Sun on a thermal camera's housing warms it and upsets its readings. Shade the housing's upper half. Datum: the tilt axis, which crosses the housing at mid-length.

- Housing: its upper half is a cylinder of 64 mm radius, its axis 24 mm above the tilt axis. The body reaches ±110 mm; a front cap of the same outline goes on to 130 or more, and a rear cap starts at −111.
- Two M4 threads in the crown, 70 mm ahead of and behind the datum.
- The rear cap must come off with the shade in place.
- On the inner side, a hub of 76 mm diameter, with a seal up to 84 across close to the housing, sits on the tilt axis. The head's wall is 11 mm from the housing there.
- Outdoors, touched by hand; 200 a year.

Shade works best with air under it, so the sheet should follow the housing without lying on it. I roll 1.5 mm 5052 to a half round of 69 mm inside radius, which leaves a 5 mm gap. Nylon spacers 5 mm long at the two crown screws keep it off the housing; metal ones would carry heat into it. The screws are M4 x 12 and reach 12 − 5 − 1.5 = 5.5 mm into the crown.

A gap of 1 mm is too thin. Air hardly flows through it, and by conduction alone it passes 0.026 / 0.001 = 26 W/m²K, while the sheet sheds only about 10 outward in still air, 6 by radiation and 4 by convection; much of the sun's heat still reaches the housing. Through 5 mm, conduction falls to 0.026 / 0.005 = 5.2 W/m²K. Radiation adds about 5, which makes some 10 inward against 10 outward, so about half of the heat leaves outward even before any air moves through the gap.

It runs from 108 mm behind the tilt axis to 124 ahead. The front end covers the joint of the front cap; the back end stops 3 mm short of the rear cap, which stays free to come off.

The hub rises above the shade's lower edge on the inner side. A notch 80 mm long and 20° high, about 24 mm, clears it and its seal, which widens to 87 mm toward the head and so rises 87 / 2 − 24 = 19.5 mm above that edge. The sheet's outer face stands 6.5 mm off the housing's side, so 11 − 6.5 = 4.5 mm remain to the head. The blank is laser-cut and its edges are brushed while it is flat, because a rolled shell is awkward to deburr.

The part in build123d (millimetres):

```python
"""Sunshield. The z axis is that of the housing's cylinder, 24 mm above the tilt axis; z = 0 is level with the tilt axis along the housing, +z is ahead, +y up and -x the inner side."""

from math import radians, tan
from build123d import *

CLEAR = {3: 3.4, 4: 4.5, 5: 5.5, 6: 6.6, 8: 9}
EDGE_BREAK = 0.3  # on cut edges that a hand meets; small pieces are tumbled instead
SHIELD_R, SHIELD_T, SHIELD_Z, SHIELD_SCREWS, SHIELD_NOTCH = 69, 1.5, (-108, 124), (-70, 70), (40, 20)
LOW, HIGH = (Align.CENTER, Align.CENTER, Align.MIN), (Align.CENTER, Align.CENTER, Align.MAX)
CUT = Mode.SUBTRACT


def at(origin, normal=(0, 0, 1), x=None):
    """A work plane."""
    return Plane(origin, x or ((0, 1, 0) if abs(normal[0]) > 0.99 else (1, 0, 0)), normal)


def outline(points):
    """A face through corners (x, y), or (x, y, radius) where one is rounded."""
    face = Face(Wire.make_polygon([p[:2] for p in points]))
    for x, y, r in [p for p in points if len(p) == 3]:
        face = face.fillet_2d(r, [face.vertices().sort_by_distance((x, y, 0))[0]])
    return face if face.normal_at().Z > 0 else -face


def oblong(x0, x1, y0, y1, r=None):
    return outline([(x, y, r) if r else (x, y) for x, y in ((x0, y0), (x1, y0), (x1, y1), (x0, y1))])


def boss(plane, points, d, height, mode=Mode.ADD):
    with Locations(*[plane.location * Pos(*p) for p in points]):
        Cylinder(d / 2, abs(height), align=LOW if height > 0 else HIGH, mode=mode)


def holes(plane, points, d, depth):
    boss(plane, points, d, -depth, CUT)


def break_edges(sheet, shortest):
    """The brush breaks a large sheet's cut edges on both faces; round holes and the short edges in bend reliefs stay as cut."""
    normals = {}
    for face in sheet.faces():
        for edge in face.edges():
            if edge.length > shortest and not edge.is_closed:
                normals.setdefault(edge, []).append(face.normal_at(edge @ 0.5))
    chamfer([edge for edge, pair in normals.items() if len(pair) == 2 and abs(pair[0].dot(pair[1])) < 0.5], EDGE_BREAK)


brushed = True

with BuildPart() as p:
    revolve(Plane.XZ * oblong(SHIELD_R, SHIELD_R + SHIELD_T, *SHIELD_Z), Axis.Z, 180)
    with BuildSketch(Plane.XY.offset(-SHIELD_NOTCH[0])):  # clears the tilt hub
        with BuildLine():
            Polyline((0, 0), (-80, 0), (-80, 80 * tan(radians(SHIELD_NOTCH[1]))), close=True)
        make_face()
    extrude(amount=2 * SHIELD_NOTCH[0], dir=(0, 0, 1), mode=CUT)
    holes(at((0, SHIELD_R + SHIELD_T, 0), (0, 1, 0), (0, 0, 1)), [(z, 0) for z in SHIELD_SCREWS], CLEAR[4], 3)
    if brushed:
        break_edges(p.part, 3 * SHIELD_T)

result = p.part
```
